Design the mount for a miniature shock absorber that softens the end of a robot head's down stroke.

- The absorber is threaded M6 x 0.75 over its 39 mm length. It stands upright, 26 mm in front of a back plate 8 mm thick.
- Its height must be adjustable, then locked with two nuts, 10 mm across flats.
- It takes 0.3 J over 3 mm, so it pushes down with 100 N on average, at every pick and every place.
- A guide bush of 15 mm diameter stands 21 mm to the left of the absorber's axis, at the same height.
- The back plate can be reached from behind before the head is mounted.
- Dry indoor use; 100 a year.

With 100 N at 26 mm from the plate, the joint at the rear matters most. The block tilts about its lower rear edge, 4 mm below the screws: 100 x 26 / 4 = 650 N, or 325 N for each of two M3 screws. They enter from behind the back plate into threads 9 mm deep.

The block is a plain piece of 6061 flat bar, 17 mm wide, 34 mm long and 8 mm thick. It is milled, and its end is tapped in a third set-up. At that width it stays 5 mm clear of the guide bush.

The absorber screws straight into an M6 x 0.75 thread through the block. Turning it sets the height, and a nut above and one below lock it. Beyond the thread the bar runs on 5 mm, so the upper and lower nuts seat fully.

The model, in OpenSCAD:

```openscad
// Stop block. Origin: the absorber's axis, at the block's underside; z is up, and the back plate's front face lies at y = 26.

$fn = 96;

PITCH = 0.5;  // M3, ISO 261 coarse
TOOL_OUT = 26;  // from the back plate to the absorber's axis
HEAD_T = 8;  // the block's thickness
STOP_BLOCK_W = 17;
STOP_BLOCK_D = 34;
STOP_BLOCK_SCREWS = [-4.5, 4.5];
eps = 0.01;

module bore(d, depth) {
    translate([0, 0, -depth])
        cylinder(d = d, h = depth + eps);
}

// A blind thread; the tap drill goes two pitches deeper.
module tapped(m, depth) {
    bore(m, depth);
    bore(m - PITCH, depth + 2 * PITCH);
}

difference() {
    translate([-STOP_BLOCK_W / 2, TOOL_OUT - STOP_BLOCK_D, 0])
        cube([STOP_BLOCK_W, STOP_BLOCK_D, HEAD_T]);

    translate([0, 0, HEAD_T])
        bore(6, HEAD_T + eps);

    for (x = STOP_BLOCK_SCREWS)
        translate([x, TOOL_OUT, HEAD_T / 2])
            rotate([-90, 0, 0])
                tapped(3, 9);
}
```
